Upper half of the vacuum housing of a liquid nitrogen cold trap, below a gate valve. Heights are from the seam with the lower half.

- Lower half: body 630 mm across, flat lip out to 645 mm. The joint must be vacuum-tight and reachable from outside.
- Top flange: underside at 189 mm, with a socket 431 mm across and 3 mm deep. Its M12 bolts, on a 480 mm circle, need 40 mm free below it.
- Two ports, 45° apart, cross the skin at radius 270 mm and height 124.5 mm: a 45 mm fill neck leaning outward 27° and a 20 mm gauge spigot leaning 28°. The shell is lowered over a 32 mm tube on the fill axis.
- Stay 4 mm clear of cold parts: radius 293 mm at height 46, 241 mm at 130, 207 mm up to 182.
- A nameplate holder, 53 mm high, needs straight wall centred at height 48 mm.
- Air at 1 bar outside, vacuum inside, 10 to 40 °C.
- 60 a year.

Air presses this half onto the lower one with 0.1 MPa × π × 315² = 31 kN, or 15.4 N/mm round the 645 mm rim. The shell is 3 mm S235. If all the load acts at the lip's edge, 9 mm from the middle of the wall, the lip sees 15.4 × 9 × 6 / 3² = 92 MPa against a yield of 235. The first sample must still prove this joint.

It is spun, because 60 a year do not pay for a press tool. The shape never narrows from neck to lip, so it comes off a plain mandrel. The closed crown is then parted off to leave a 430 mm neck that enters the flange socket by 3 mm.

A 30° shoulder joins neck and body. It leaves the bolts their 40 mm and passes the cold vessel's top edge with 6.6 mm to spare. The lip stands 7.5 mm outside the body, where a torch can reach the seam.

The port holes are 45.25 and 20.25 mm, a slip fit for neck and spigot. The larger passes the 32 mm tube with 6.6 mm all round.

CAD program (build123d, mm):

```python
"""Upper shell."""

from math import cos, radians, tan
from build123d import *

BORE_R = 200
BOLTS = 8
BOLT_ANGLE = -12
TOP_T = 15
TOP_Z = 363
SOCKET = 3
WALL = 3
BODY_R, NECK_R, SEAM_R, SEAM_Z = 315, 215, 322.5, 159
CONE = 30
SHOULDER_Z = 257.5
KNUCKLE, THROAT = 25, 20
BEAD = 2.5
SLOPE, SECANT = tan(radians(CONE)), 1 / cos(radians(CONE))
PORT_R = 270
FILL_ANGLE, FILL_LEAN = BOLT_ANGLE + 180 / BOLTS, 27
GAUGE_ANGLE, GAUGE_LEAN = BOLT_ANGLE - 180 / BOLTS, 28
PORT_PLAY = 0.25  # over turned spigots and EN 10305 precision tube
FILL_D = 45
BOSS_SPIGOT_D = 20
PORT_Z = SHOULDER_Z + (BODY_R - PORT_R) * SLOPE
FILL = Rot(0, 0, FILL_ANGLE) * Pos(PORT_R, 0, PORT_Z) * Rot(0, FILL_LEAN, 0)
GAUGE = Rot(0, 0, GAUGE_ANGLE) * Pos(PORT_R, 0, PORT_Z) * Rot(0, GAUGE_LEAN, 0)
SHELL_PORTS = [(Pos(0, 0, -SEAM_Z) * FILL, FILL_D + PORT_PLAY), (Pos(0, 0, -SEAM_Z) * GAUGE, BOSS_SPIGOT_D + PORT_PLAY)]


def rounded(corners):
    """An open line through (x, y) corners; a third number rounds that corner."""
    line = Wire.make_polygon([c[:2] for c in corners], close=False)
    for x, y, radius in (c for c in corners if len(c) == 3):
        line = line.fillet_2d(radius, [line.vertices().sort_by_distance((x, y, 0))[0]])
    return line


def sheet_section(corners, thickness, side):
    """The section of a sheet that lies on one side of a line."""
    return Face(rounded(corners).offset_2d(thickness, side=side))


def spun(inside, thickness):
    """A round sheet piece, from the (r, z) corners of its inside face."""
    rising = inside[-1][1] > inside[0][1]
    with BuildPart() as piece:
        with BuildSketch(Plane.XZ):
            add(sheet_section(inside, thickness, Side.RIGHT if rising else Side.LEFT))
        revolve(axis=Axis.Z)
    return piece.part


def upper_shell_line():
    neck, body, top = NECK_R - WALL, BODY_R - WALL, TOP_Z - SEAM_Z
    shoulder = SHOULDER_Z - SEAM_Z + WALL * (SLOPE - SECANT)
    return [(BORE_R, top), (neck, top, 2 * WALL), (neck, shoulder + (body - neck) * SLOPE, THROAT + WALL),
            (body, shoulder, KNUCKLE - WALL), (body, 0, 2 * WALL), (SEAM_R, 0)]


def lip_edges(shell):
    return shell.edges().filter_by(GeomType.CIRCLE).group_by(SortBy.RADIUS)[-1].sort_by(Axis.Z)


with BuildPart() as shell:
    add(spun(upper_shell_line(), WALL))
    split(bisect_by=Plane.XY.offset(TOP_Z - TOP_T + SOCKET - SEAM_Z), keep=Keep.BOTTOM)
    fillet(lip_edges(shell)[-1], BEAD)
    for place, d in SHELL_PORTS:
        with Locations(place):
            Cylinder(d / 2, 6 * WALL, mode=Mode.SUBTRACT)

result = shell.part
```
